The upper half of a cable box that hangs beside the wearer's wrist covers a board with plugs and clamps from above a 13 mm braided sleeve, which has a split rubber bush, 12 mm outside, round the leads inside it; the technician opens it to change fuses, and 20 are needed a year. With the joint plane and the middle of the sleeve-side wall as datum, and y away from the sleeve, the lower half is 51 × 42 mm outside with 1.2 mm walls and a neck 26 mm wide reaching to y −8; it has M2 threads at (±9.8, −4), and M2 screws come up through it at (±22.5, 36). Parts on the board rise to 7.5 mm above the joint, and a D-sub plug 26 mm wide, with screw locks 33.3 mm apart, looks out of the far wall, centred 1.25 mm above the joint.

The lid must clear 7.5 mm of plug, locate itself and press on the sleeve. I make it 10.5 mm high with a 1.2 mm roof, which leaves 9.3 mm inside. It is printed in PA12 powder, since 20 a year pay for no mould.

Thin walls butted edge to edge would slip sideways. Two lips, 1.2 mm thick and 24 mm long, therefore reach 1.5 mm down inside the side walls, with 0.3 mm of play for printed surfaces.

Half of a 12.5 mm bore runs through the neck, so the two screws beside it squeeze the 13 mm braid onto its rubber bush. They pass through 2.4 mm holes and seat 9 mm above the joint. At the far corners brass inserts take the screws that come from below.

The far wall has the upper part of the plug's window, with a lower, wider step for its screw locks. Outer edges are rounded by 2.4 mm, because the box can swing against the arm.

The part in CadQuery (millimetres):

```python
"""Box lid."""

import cadquery as cq

MAIN_D = 13
SQUEEZE = 0.5
BOX_W, BOX_L, BOX_H, BOX_WALL, BOX_R, NECK_W, NECK_L = 51, 42, 21, 1.2, 2.4, 26, 8
NECK_SCREWS, END_SCREWS, BOX_SEAT = [(-9.8, -4), (9.8, -4)], [(-22.5, 36), (22.5, 36)], 9
HUB_Z = -6.6
HUB_T = 1.6
INSERT_D = 3
INSERT_DEPTH = 5
WIDE_CLEAR = 2.4                                # ISO 273 medium for M2, for the two neck screws


def block(xs, ys, zs):
    size = (xs[1] - xs[0], ys[1] - ys[0], zs[1] - zs[0])
    return cq.Workplane("XY", origin=(xs[0], ys[0], zs[0])).box(*size, centered=False)


def pins(points, d, length, z=0):
    return cq.Workplane("XY", origin=(0, 0, z)).pushPoints(points).circle(d / 2).extrude(length)


DSUB_Z = HUB_Z + HUB_T + 6.25

w, h = BOX_W / 2, BOX_H / 2

part = (
    cq.Workplane("XY")
    .polyline([
        (-w, 0), (-NECK_W / 2, 0), (-NECK_W / 2, -NECK_L), (NECK_W / 2, -NECK_L),
        (NECK_W / 2, 0), (w, 0), (w, BOX_L), (-w, BOX_L),
    ])
    .close()
    .extrude(h)
)
part = part.edges("|Z and (<X or >X)").fillet(3)
part = part.edges("|Z and <Y").fillet(2.5)
part = (
    part.edges("|Z")
    .filter(lambda e: abs(e.Center().y) < 0.01 and abs(e.Center().x) < NECK_W / 2 + 0.01)
    .fillet(2)
)
part = part.faces(">Z").edges().fillet(BOX_R)

room = (
    block((BOX_WALL - w, w - BOX_WALL), (BOX_WALL, BOX_L - BOX_WALL), (0, h - BOX_WALL))
    .edges("|Z").fillet(3 - BOX_WALL)
    .faces(">Z").edges().fillet(BOX_R - BOX_WALL)
    .cut(pins(END_SCREWS, 5.4, BOX_H, -h))
)
part = part.cut(room)

neck_bore = (
    cq.Workplane("XZ", origin=(0, -NECK_L, 0))
    .circle((MAIN_D - SQUEEZE) / 2)
    .extrude(-(NECK_L + BOX_WALL))
)
part = part.cut(neck_bore)

for half, height in ((13.4, 4.7), (19.7, 2.9)):                 # the plug's shell, its screw locks
    part = part.cut(block((-half, half), (BOX_L - BOX_WALL, BOX_L), (DSUB_Z - height, DSUB_Z + height)))

inner = w - BOX_WALL
for s in (-1, 1):                                               # lips that locate it
    part = part.union(block(sorted((s * (inner - 1.5), s * (inner - 0.3))), (4, 28), (-1.5, 2)))
    part = part.union(block(sorted((s * (inner - 1.5), s * (inner + 0.5))), (4, 28), (0.3, 2)))

part = (
    part.cut(pins(NECK_SCREWS, WIDE_CLEAR, BOX_H))
    .cut(pins(NECK_SCREWS, 4.3, BOX_H, BOX_SEAT))
    .cut(pins(END_SCREWS, INSERT_D, INSERT_DEPTH))
)

result = part
```
